A servo saver is centred by three C-shaped springs, nested round one hub. This is the second of them. Datum: shaft axis, at the springs' rear edge.

- Inner neighbour: outside radius 3.87 mm.
- Outer neighbour: inside radius 4.26 mm.
- Two lugs stand one behind the other in the gap of the C, each ±18° wide. The hub's runs from 0 to 3.1 mm, the arm's from 3.25 to 6.4 mm. The hub's begins as a wedge, 0.8 mm wide at 0 and at full width by 1.8 mm, which spreads the free springs as they are pushed on. Both ends must press on both lugs.
- Length free between the end walls: 6.5 mm.
- Work: hold the lugs in line up to about 33 mN m, let them part by 30° either way at about 77 mN m, and close again.
- Greased, with some dust; many small movements and occasional full ones.
- 1,500 a year.

Only 0.39 mm is free between the neighbours, so the spring is strip, 0.35 mm thick at an inside radius of 3.89 mm when fitted. That leaves 0.02 mm on either side. The strip is cut, formed into a C, and hardened and tempered afterwards.

Width adds torque without adding strain, so I use 6.3 of the 6.5 mm. It also makes each end cover both lugs. When they part, one lug pushes one end, the other holds the opposite end, and the C opens the same way in either direction.

The last 0.5 mm at each end is straight and meets the lugs end on.

The model shows the spring free, with 1.4 mm between its ends. The lugs hold them 2.4 mm apart. Formed to that wider gap, it would hold the lugs in line with no torque at all, instead of 33 mN m. So it is formed 15.5° further closed, taken at the fitted radius, and the lugs keep it spread.

The strip is as long free as fitted, so the free C is also smaller, with an inside radius of 3.716 mm. It is a plain arc, which the lugs spread to about 0.03 mm out of round. It may therefore touch its neighbours lightly, in the grease.

The back of the C bends with about twice the torque: 2 × 77 / 0.129 = 1,200 MPa at full travel. The curvature and an uneven share among the three can raise that toward 1,400 MPa. This is close to the limit of spring steel, so full travel needs a fatigue test.

The model, in OpenSCAD:

```openscad
// Middle saver spring, drawn free, with 1.4 mm between its ends. Fitted, the lugs hold them 2.4 mm apart.

$fn = 96;

LUG_ANGLE = 18;
SPRING_T = 0.35;
SPRING_W = 6.3;
SPRING_R = 3.89; // inside radius as fitted
SPRING_LEG = 0.5; // straight at both ends
SPRING_FREE_R = 3.716; // inside radius of the middle spring when free: leaves 1.4 between its ends

// From the middle of the lugs to where the spring's curve begins, as fitted
spring_gap = LUG_ANGLE + atan(SPRING_LEG / SPRING_R);

r = SPRING_FREE_R;
// The strip's middle line is as long free as fitted
gap = 180 - (180 - spring_gap) * (SPRING_R + SPRING_T / 2) / (r + SPRING_T / 2);

function polar(r, angle) = [r * cos(angle), r * sin(angle)];

// One side of the strip: a leg, the curve around to the other end, a leg
function strip_side(r, start = 90 + gap, end = 450 - gap) = concat(
    [polar(r, start) + polar(SPRING_LEG, start - 90)],
    [for (i = [0 : $fn]) polar(r, start + (end - start) * i / $fn)],
    [polar(r, end) + polar(SPRING_LEG, end + 90)]
);

module spring() {
    inside = strip_side(r);
    outside = strip_side(r + SPRING_T);
    linear_extrude(height = SPRING_W)
        polygon(concat(outside, [for (i = [len(inside) - 1 : -1 : 0]) inside[i]]));
}

spring();
```
